- Closes a crawler's side housing and carries the drive axle's outer bearing. 100 a year.
- Datum: midway between the axles, on the housing's ledge, z outward.
- Recess: 10 deep, ends of radius 52 about x = ±97. A foam gasket, in a groove 3.5 wide along the ledge's outer edge and across x = 50, presses on the cover's inner face.
- At x = -97: bearing 32 x 9 at z -3.5 to 5.5, 880 N radial; lip seal 30 x 4 at z 6 to 10. A gear of radius 42 turns below z = -8.5.
- Housing pins, 5 diameter, 4 proud, at (-71, 42) and (71, -42); the second is a diamond pin, relieved toward the first. M4 threads at (±60, ±42). Rim holes for M4 at x = -50, 0, 50, top and bottom, z = 4.5.
- A 38 diameter boss passes through and slides from x = 92 to 112. A foam ring 3 thick, round its opening, presses on a plate at z = 10.5. M3 shoulder screws for that plate at (102, ±32).
- Wheels run beyond z = 13.
- Grease inside, dust and drips outside. Must lift off its pins for service, and fit any housing.

The bearing seat decides this part: it must stand true to pins in another piece. I mill it from 6061-T6 and cut the seat and the two 5.02 mm pin holes in one set-up, so covers interchange. The flanks have 0.1 mm of play and the ends more, so that only the pins locate.

The plate is 10 mm thick, as deep as the recess. A boss of radius 21 reaches 7.5 mm inward and stays 1 mm clear of the gear. It leaves 5 mm of wall round the bearing, which sits between a shoulder and a circlip groove. At 880 N the seat sees 880 / (32 x 9) = 3.1 MPa.

The boss's slot is 39 mm wide, 0.5 mm clear on each side. A step 1.5 mm deep round it seats the foam ring, which is squeezed to 2 mm. A pocket in the inner face leaves a 3 mm skin and saves about 150 g. Four counterbored holes take the clamping screws, and six edge threads the rim screws. Two M4 threads let screws push the cover off its pins; in use, set screws plug them.

The model, in CadQuery:

```python
"""Housing cover."""

import math
import cadquery as cq

AXLE_X = 97                     # half the wheelbase
LEAD_IN = 0.5                   # chamfer on the cover's inner edge and the axle's bore
MOUTH = 0.3                     # chamfer on dowel holes
PITCH = {3: 0.5, 4: 0.7, 5: 0.8, 6: 1.0, 8: 1.0, 12: 1.0}  # M8 and M12 are fine threads
CLEAR = {3: 3.4, 4: 4.5, 5: 5.5}
DRILL_POINT = 140
DOWEL_D = 5
DOWEL_FREE = 5.02
HOUSING_T = 43
ROOM_CORNER = 6.5
REBATE_R = 52
GEAR_ROOM_FRONT = 46
COVER_T, COVER_SKIN = 10, 3
COVER_PLAY, COVER_END_RELIEF = 0.1, 0.5  # the rebate doesn't locate the cover: play at each flank, and more at each end
COVER_W = HOUSING_T - COVER_T
COVER_POCKET_REAR, COVER_POCKET_HALF_H = -65, 36
COVER_SCREWS_X = (-50, 0, 50)
COVER_SCREW_W = 37.5
COVER_THREAD = 9.5
LUG_Y = 42
FACE_SCREW_X = 60
FACE_BORE_D = 8
FACE_BORE_DEPTH = 4.5
COVER_DOWEL_X = 71
COVER_DOWEL_DEPTH = 5
FACE_SCREWS = [(j * FACE_SCREW_X, k * LUG_Y) for j in (-1, 1) for k in (-1, 1)]
COVER_DOWELS = [(k * COVER_DOWEL_X, -k * LUG_Y) for k in (-1, 1)]
JACK_SCREWS = [(x, -y) for x, y in COVER_DOWELS]
BEARING_D = 32
BEARING_B = 9
OUTER_BEARING_W = 29.5
COLLAR_W = OUTER_BEARING_W + BEARING_B
SEAL_D = 30
BORE_CLIP_D = 33.7
BORE_CLIP_T = 1.2
CLIP_PLAY = 0.2
BORE_GROOVE_W = OUTER_BEARING_W - BORE_CLIP_T - CLIP_PLAY
BOSS_R = 21
COVER_BOSS_W = 25.5
SLACKEN, TAKE_UP = 5, 15                  # the sliding boss's travel aft and forward of AXLE_X; ISO 155 asks 2% of the belt's length forward
TRAVEL, TRAVEL_X = SLACKEN + TAKE_UP, (TAKE_UP - SLACKEN) / 2
NOSE_R = 19
NOSE_PLAY = 0.5
WIPER_SEAT_B = 3.5
WIPER_SEAT_DEPTH = 1.5
GUIDE_Y = 32
GUIDE_THREAD = 5.5
GUIDE_SCREWS = [(AXLE_X + TRAVEL_X, k * GUIDE_Y) for k in (-1, 1)]


def point_length(diameter):
    return diameter / 2 / math.tan(math.radians(DRILL_POINT / 2))


def turned(outline):
    """A half section (radius, z) revolved about Z."""
    return cq.Workplane("XZ").polyline(outline).close().revolve(360, (0, 0), (0, 1))


def blind_hole(diameter, depth, drill, run_out, mouth=0.0):
    """A tapped or reamed hole: full size to its depth, then the pilot drill and its point."""
    r, bottom = diameter / 2, -depth - run_out
    top = [(r + mouth, 0), (r, -mouth)] if mouth else [(r, 0)]
    return turned([(0, 0), *top, (r, -depth), (drill / 2, -depth), (drill / 2, bottom), (0, bottom - point_length(drill))])


def tapped_hole(size, depth):
    return blind_hole(size, depth, size - PITCH[size], 3 * PITCH[size]).val()


def dowel_hole(diameter, depth):
    return blind_hole(diameter, depth, DOWEL_D - 0.2, 1, mouth=MOUTH).val()


def nose_slot(z, margin=0):
    """A slot for what travels with the idler, so wide and spread over that length."""
    width = 2 * (NOSE_R + NOSE_PLAY + margin)
    return cq.Workplane("XY", origin=(AXLE_X + TRAVEL_X, 0, z)).slot2D(TRAVEL + width, width)


def edge_planes(radius):
    """The top and the underside of a housing or cover; a plane's y runs toward the inner face on top, and outward below."""
    return [(k, cq.Plane(origin=(0, k * radius, 0), xDir=(1, 0, 0), normal=(0, k, 0))) for k in (1, -1)]


def cover_pocket():
    return (
        cq.Workplane("XY", origin=((COVER_POCKET_REAR + GEAR_ROOM_FRONT) / 2, 0, 0))
        .rect(GEAR_ROOM_FRONT - COVER_POCKET_REAR, 2 * COVER_POCKET_HALF_H)
        .extrude(COVER_T - COVER_SKIN)
        .edges("|Z").fillet(ROOM_CORNER)
    )


def axle_bore(start, end):
    """Seat of the drive axle's outer bearing, with circlip groove and seal seat. Its z runs from the housing's inner face, 33 below the datum."""
    r = BEARING_D / 2
    return turned([
        (0, start), (r + LEAD_IN, start), (r, start + LEAD_IN), (r, BORE_GROOVE_W), (BORE_CLIP_D / 2, BORE_GROOVE_W), (BORE_CLIP_D / 2, OUTER_BEARING_W), (r, OUTER_BEARING_W),
        (r, COLLAR_W), (SEAL_D / 2, COLLAR_W), (SEAL_D / 2, end - LEAD_IN), (SEAL_D / 2 + LEAD_IN, end), (0, end)])


cover_h = 2 * (REBATE_R - COVER_PLAY)
cover = (
    cq.Workplane("XY")
    .slot2D(2 * (AXLE_X - COVER_END_RELIEF) + cover_h, cover_h)
    .extrude(COVER_T)
    .faces("<Z").edges().chamfer(LEAD_IN)
)

# Boss of the drive axle's outer bearing, and the sliding boss's slot with the seat of the foam ring
boss = cq.Workplane("XY", origin=(-AXLE_X, 0, 0)).circle(BOSS_R).extrude(COVER_BOSS_W - COVER_W)
cover = (
    cover.union(boss)
    .cut(axle_bore(COVER_BOSS_W, HOUSING_T).translate((-AXLE_X, 0, -COVER_W)))
    .cut(nose_slot(0).extrude(COVER_T))
    .cut(nose_slot(COVER_T, WIPER_SEAT_B).extrude(-WIPER_SEAT_DEPTH))
    .cut(cover_pocket())
)

# Face screws, the plate's shoulder screws, jacking threads and dowel holes
guide_hole = tapped_hole(3, GUIDE_THREAD)
cover = (
    cover.copyWorkplane(cq.Workplane("XY", origin=(0, 0, COVER_T)))
    .pushPoints(FACE_SCREWS).cboreHole(CLEAR[4], FACE_BORE_D, FACE_BORE_DEPTH, COVER_T)
    .pushPoints(GUIDE_SCREWS).cutEach(lambda loc: guide_hole.moved(loc), True)
    .pushPoints(JACK_SCREWS).hole(4)
)
dowel = dowel_hole(DOWEL_FREE, COVER_DOWEL_DEPTH).rotate((0, 0, 0), (1, 0, 0), 180)
cover = (
    cover.copyWorkplane(cq.Workplane("XY"))
    .pushPoints(COVER_DOWELS).cutEach(lambda loc: dowel.moved(loc), True)
)
cover_hole = tapped_hole(4, COVER_THREAD)
for k, face in edge_planes(REBATE_R - COVER_PLAY):
    cover = (
        cover.copyWorkplane(cq.Workplane(face))
        .pushPoints([(x, -k * (COVER_SCREW_W - COVER_W)) for x in COVER_SCREWS_X])
        .cutEach(lambda loc: cover_hole.moved(loc), True)
    )

result = cover
```
